- Upper half of a toy quadcopter's folding arm; houses the rotor's gears.
- Datum: hinge axis; x toward the rotor, y left, z up from the joint with the lower half.
- Hinge: fixed 5 mm post; ear above at z 4.5; open stop at x −4.5, from y 6.7 outward. Swing 126° or 140°.
- Motor: 8.5 mm can at x 33.55, top z 3.0; 1 mm shaft to z 8.0, with a pinion 3.5 mm across, z 4.0 to 6.6. Needs cooling air.
- Rotor: 1.97 mm shaft at x 43 in a 4 x 2.5 mm bush; gear 16.5 mm across, z 4.3 to 6.3, hub to z 6.8. Propeller begins at z 11.1.
- Lower half: 1 mm walls; 1.4 mm screws at (24.5, 0) and (48.1, ±9), each in a locating socket 3 mm across and 0.6 mm deep; a saddle under the leads at x 24.5, from y −2 outward.
- Propeller guard: two prongs 3.9 mm wide at y ±4.4, from x 49.8 outward, in sockets of the lower half that are open at the joint; this part keeps them down.
- Four leads rise under the ear, 5 mm from the axis, heading −125°.
- Loads: 0.59 N lift; 15 N landing load, upward at x 33.55.
- 200,000 a year.

The gears need their 9.45 mm centre distance more than anything else here. Three fingers grip the top 2 mm of the motor can, and the seat of the rotor's bush, 3.96 mm for a press fit, is in the same piece. One mould half forms both, so its steel sets the distance.

The part is ABS with 1 mm walls. A landing puts 15 N x 33.55 mm = 0.50 N m on the hinge, so two inner walls reach 2.2 mm down into the lower half near the root and deepen this half's section against bending. They stand about 0.1 mm clear of the lower half's walls, so it is the screws that tie the halves together. A rib runs from hinge to motor.

Ten arc slots in the deck let the propeller's wash reach the motor. A curved slot in the root's top passes the leads 5 mm from the axis, where the ear hides them. A square shoulder behind the hinge meets the open stop.

The part in CadQuery (millimetres):

```python
"""Arm B. In this program the joint with the lower half lies at z = 26.5, not at 0."""

import math
import cadquery as cq

WALL = 1.0
RIB_DRAFT = 0.6
RIB = 1.2
PLAY = 0.2
PRESS = 0.04
PILOT = 0.8  # pilot hole of a self-tapping screw, as a share of its thread
SMALL_SCREW = 1.4
SEAM = 26.5
EAR_UNDER = 31
POST_D = 5
DETENT_ROOT = 21.5
WIRE_R = 5
WIRE_ANGLE = 125
WIRE_SLOT = 2.7
SHOULDER = 4.5  # the arm's stop, behind its hinge
ARM, ROOT_R, NECK_R = 43, 7.5, 6.4
ARM_TOP = EAR_UNDER - PLAY / 2
ARM_CHAMFER = 0.8
POD_R, POD_TOP, POD_DECK, LOBE_R, LOBE_TOP, BOSS_TOP = 12.7, 35.1, 34.5, 6.2, 34.3, 37
POD_SLOTS, POD_SLOT_R, POD_SLOT_W, POD_SLOT_ARC = (-120, -60, 0, 60, 120), (5.2, 7.8), 1.2, 38
ARM_SCREWS = [(24.5, 0), (48.1, 9), (48.1, -9)]
KEEL_T, KEEL_Z = 0.9, 24.3  # the arm's walls go on down inside its cover
ARM_BOSS_D = 3
ARM_PILOT = 0.6
SOCKET_Y = 4.4
MODULE = 0.3
PINION_Z = 9
GEAR_Z = 54
MOTOR_X = ARM - MODULE * (PINION_Z + GEAR_Z) / 2
MOTOR_D = 8.5
MOTOR_L = 20
MOTOR_Z = 9.5
MOTOR_SHAFT = 1
BUSH_BORE, BUSH_D, BUSH_L = 2, 4, 2.5  # stock sintered bush 2 x 4 x 2.5, bore G7
BUSH_Z = (SEAM - BUSH_L, POD_DECK - WALL)
TINE_W = 1.3
TINE_X = (6.8, 15.2)


def sin(a):
    return math.sin(math.radians(a))


def cos(a):
    return math.cos(math.radians(a))


def tan(a):
    return math.tan(math.radians(a))


def polar(r, a, x=0, y=0):
    return x + r * cos(a), y + r * sin(a)


def about(middle, width):
    return middle - width / 2, middle + width / 2


def rib(xs, ys, root, tip):
    """A drafted rib, of the given size at its tip."""
    length, width = abs(xs[1] - xs[0]), abs(ys[1] - ys[0])
    grow = 2 * abs(tip - root) * tan(RIB_DRAFT)
    return (
        cq.Workplane("XY", origin=(sum(xs) / 2, sum(ys) / 2, tip))
        .rect(length, width)
        .workplane(offset=root - tip)
        .rect(length + grow, width + grow)
        .loft(ruled=True)
    )


def peg(at, d, root, tip, draft=RIB_DRAFT):
    """An upright drafted boss or core pin, d across at its tip."""
    if not draft:
        return cq.Workplane("XY", origin=(*at, root)).circle(d / 2).extrude(tip - root)
    height = abs(tip - root)
    cone = cq.Solid.makeCone(
        d / 2 + height * tan(draft), d / 2, height, cq.Vector(*at, root), cq.Vector(0, 0, tip - root)
    )
    return cq.Workplane(obj=cone)


def turned(profile, at=(0, 0)):
    """A solid of revolution about an upright axis, from (radius, z) corners."""
    return cq.Workplane("XZ", origin=(*at, 0)).polyline(profile).close().revolve(360, (0, 0, 0), (0, 1, 0))


def lead_in(at, d, z, way, size=0.3):
    """The chamfer at the mouth of an upright hole that runs from z along way."""
    return turned([(0, z - way * 0.01), (d / 2 + size, z - way * 0.01), (d / 2 - 0.1, z + way * (size + 0.1)), (0, z + way * (size + 0.1))], at)


def arc_slot(at, r, start, end, width, z, height):
    """A round-ended slot along an arc about an upright axis, raised from z."""
    inner, outer, middle = r - width / 2, r + width / 2, (start + end) / 2
    return (
        cq.Workplane("XY", origin=(*at, z))
        .moveTo(*polar(outer, start))
        .threePointArc(polar(outer, middle), polar(outer, end))
        .threePointArc(polar(width / 2, end + 90, *polar(r, end)), polar(inner, end))
        .threePointArc(polar(inner, middle), polar(inner, start))
        .threePointArc(polar(width / 2, start - 90, *polar(r, start)), polar(outer, start))
        .close()
        .extrude(height)
    )


def arm_half_width(x):
    return ROOT_R + (NECK_R - ROOT_R) * x / MOTOR_X


MOTOR_AT = (MOTOR_X, 0)
ROTOR_AT = (ARM, 0)
MOTOR_TOP = MOTOR_Z + MOTOR_L


def arm_bar(levels):
    """The flat bar with its round root, through levels of (z, inset); the stop shoulder stands toward +y."""
    sections = []
    for z, by in levels:
        r, neck = ROOT_R - by, NECK_R - by
        heel = (by - SHOULDER, math.sqrt(r * r - (SHOULDER - by) ** 2))
        sections.append(
            cq.Workplane("XY", origin=(0, 0, z))
            .moveTo(0, -r)
            .threePointArc((-r, 0), heel)
            .lineTo(by - SHOULDER, r)
            .lineTo(0, r)
            .lineTo(MOTOR_X + 4, neck)
            .lineTo(MOTOR_X + 4, -neck)
            .close()
            .val()
        )
    return cq.Workplane(obj=cq.Solid.makeLoft(sections, True))


def arm_skin(inset=0.0):
    """The arm's upper half with the gear drum and the lobe over the motor; with an inset, the room inside it."""
    low, fall = SEAM - inset, 0.15
    bar = arm_bar([(low, inset), (ARM_TOP - ARM_CHAMFER - 0.5 * inset, inset + 0.08), (ARM_TOP - inset, ARM_CHAMFER + 0.08 + 0.5 * inset)])
    r = POD_R - inset
    rim = [(r - fall, POD_DECK - inset), (0, POD_DECK - inset)] if inset else [(r - fall, POD_TOP - 0.7), (r - 0.8, POD_TOP), (r - 1.7, POD_TOP), (r - 2, POD_DECK), (0, POD_DECK)]
    pod = turned([(0, low), (r, low), *rim], ROTOR_AT)
    r = LOBE_R - inset
    lobe = turned([(0, low), (r, low), (r - fall, LOBE_TOP - 0.7 - 0.6 * inset), (r - 0.8 + 0.3 * inset, LOBE_TOP - inset), (0, LOBE_TOP - inset)], MOTOR_AT)
    return bar.union(pod).union(lobe)


def hinge_sleeve(root):
    return peg((0, 0), POST_D + PLAY + 2 * WALL, root, SEAM)


def wire_slot():
    """The leads rise through the root's top close to the hinge's axis, where the ear covers them, folded or open."""
    return arc_slot((0, 0), WIRE_R, -WIRE_ANGLE - 6, -WIRE_ANGLE + 12, WIRE_SLOT, ARM_TOP - WALL - 0.5, 2)


def keel(side):
    """An inner wall that reaches down into the cover, deepest at the hinge."""
    def section(x, bottom):
        outer = arm_half_width(x) - WALL - 0.15
        corners = [(outer - 0.02, bottom), (outer, SEAM), (outer + 0.5, SEAM), (outer + 0.4, ARM_TOP - WALL),
                   (outer - KEEL_T - 0.08, ARM_TOP - WALL / 2), (outer - KEEL_T, bottom)]
        return cq.Wire.makePolygon([cq.Vector(x, side * y, z) for y, z in corners], close=True)
    sections = [section(0.5, KEEL_Z), section(10, KEEL_Z), section(DETENT_ROOT - 2.5, SEAM - 0.5)]
    return cq.Workplane(obj=cq.Solid.makeLoft(sections, True))


def make_arm_b():
    room = arm_skin(WALL).cut(hinge_sleeve(ARM_TOP))
    for at in ARM_SCREWS:
        room = room.cut(peg(at, ARM_BOSS_D, POD_TOP, SEAM))
    # A rib from the hinge to the motor's lobe
    room = room.cut(rib((POST_D / 2, MOTOR_X - MOTOR_D / 2 - 0.6), about(0, WALL), LOBE_TOP, SEAM))
    # The tooth that pinches the leads on the cover's saddle
    room = room.cut(rib(about(ARM_SCREWS[0][0], WALL), (-ROOT_R, -1), ARM_TOP, SEAM))
    # Ribs that keep a guard's prongs down
    for s in (1, -1):
        room = room.cut(rib((ARM + TINE_X[0] + 0.4, ARM + POD_R), about(s * (SOCKET_Y + TINE_W), WALL), POD_TOP, SEAM))
    # Three fingers grip the top of the motor's can, so that this one moulding sets the gears' centres
    finger = rib((2.6, LOBE_R), about(0, RIB), POD_TOP, MOTOR_TOP - 2).cut(
        peg((0, 0), MOTOR_D - 1.5 * PRESS, SEAM, MOTOR_TOP + PLAY / 2)
    )
    for a in (90, 180, 270):
        room = room.cut(finger.rotate((0, 0, 0), (0, 0, 1), a).translate((*MOTOR_AT, 0)))

    half = arm_skin().cut(room)
    half = half.union(turned([(0, POD_DECK - 0.5), (3.15, POD_DECK - 0.5), (3.05, BOSS_TOP - 0.4), (2.7, BOSS_TOP), (0, BOSS_TOP)], ROTOR_AT))
    for at in ARM_SCREWS:
        half = half.union(peg(at, ARM_BOSS_D - 0.1, SEAM, SEAM - ARM_PILOT, 5))
    half = half.union(keel(1)).union(keel(-1))
    for r in POD_SLOT_R:
        span = POD_SLOT_ARC / 2 - 7 * (r == POD_SLOT_R[0])
        for a in POD_SLOTS:
            half = half.cut(arc_slot(ROTOR_AT, r, a - span, a + span, POD_SLOT_W, POD_DECK, -WALL))
    half = half.cut(wire_slot()).cut(peg(MOTOR_AT, MOTOR_SHAFT + 1.2, POD_DECK - WALL - 0.1, POD_TOP, 0))
    # Hinge bore, bush seat and screw pilots
    half = half.cut(peg((0, 0), POST_D + PLAY - 0.1, SEAM - 1, ARM_TOP + 1))
    half = half.cut(peg(ROTOR_AT, BUSH_D - PRESS, BUSH_Z[1], BUSH_Z[1] + BUSH_L, 0)).cut(lead_in(ROTOR_AT, BUSH_D, BUSH_Z[1], 1))
    half = half.cut(peg(ROTOR_AT, BUSH_BORE + 0.5, POD_DECK, BOSS_TOP + 1, 0))
    for at, top in zip(ARM_SCREWS, (ARM_TOP - 0.75, POD_DECK - 1.2, POD_DECK - 1.2)):
        half = half.cut(peg(at, PILOT * SMALL_SCREW, SEAM - 1, top, 0))
    return half


result = make_arm_b()
```
